Needed: 4,000 stub axles a year, one for each wheel of a gas cylinder trolley. The wheel turns on two ball bearings and the stub stands still. The datum is the inboard face of the inner bearing; sizes run outboard unless stated.

- The inner bearing needs a shoulder at the datum. It may touch only the inner ring, which is 20 mm in bore and 27 mm outside.
- Bearings, spacer and collar stack up to 72.3 mm. A 3 mm washer with a 17 mm hole follows.
- An M16 self-locking cap nut, threaded for 16.5 mm and 24 mm deep, clamps the stack with 35 Nm.
- The frame's axle tube, bore 28 mm, ends 13 mm inboard and is straight for 60 mm. The stub is held fast in it.
- Kerb load 1,800 N across the stub, 34 mm outboard.
- Outdoor use.

At the shoulder a kerb knock gives 1,800 N × 34 mm = 61 Nm. A 20 mm journal has 785 mm³, so 78 MPa, and plain S235 bar is enough. It also welds readily. The piece is turned.

The inboard end is a 27.6 mm plug, 56 mm long, of which 43 mm enters the tube. Its chamfered outboard edge leaves a shoulder of 25.6 mm, clear of the bearing's outer ring and seal.

The journal is turned to g6, so the standing inner rings slide on. It is 71 mm long, 1.3 mm short of the stack, so the nut clamps the rings and not the stub.

Then come a 3 mm land under the washer, a relief of 13 mm diameter for the threading tool, and 16.5 mm of M16. About 14 mm of it engages, and the tip stops 5 mm short of the cap's end.

The part in OpenSCAD (millimetres):

```openscad
// Stub axle. The inner bearing stands on the shoulder at z = 0.

$fn = 96;

TUBE_D = 32;
TUBE_WALL = 2;
HUB_L = 68;
BEARING_BORE = 20;
COLLAR_L = 4;
STUB_D = TUBE_D - 2 * TUBE_WALL - 0.4;
STUB_L = 56;
STUB_CHAMFER = 1;
JOURNAL_D = BEARING_BORE - 0.013;  // middle of g6: the standing inner rings slide on
JOURNAL_L = HUB_L + COLLAR_L - 1;  // short of the washer, so that the nut clamps the inner rings
THREAD_D = 16;
THREAD_ROOT = 13;
// from the journal outward
WASHER_LAND = 3;
RELIEF_L = 3.5;
THREAD_L = 16.5;
STUB_TIP = JOURNAL_L + WASHER_LAND + RELIEF_L + THREAD_L;

bar = STUB_D / 2;
journal = JOURNAL_D / 2;
crest = THREAD_D / 2;
root = THREAD_ROOT / 2;
relief = JOURNAL_L + WASHER_LAND;

module stub() {
    rotate_extrude()
        polygon([
            [0, -STUB_L], [bar - STUB_CHAMFER, -STUB_L], [bar, STUB_CHAMFER - STUB_L],
            [bar, -STUB_CHAMFER], [bar - STUB_CHAMFER, 0], [journal, 0],
            [journal, JOURNAL_L - STUB_CHAMFER], [journal - STUB_CHAMFER, JOURNAL_L], [crest, JOURNAL_L],
            [crest, relief], [root, relief], [root, relief + RELIEF_L], [crest, relief + RELIEF_L],
            [crest, STUB_TIP - crest + root], [root, STUB_TIP], [0, STUB_TIP],
        ]);
}

stub();
```
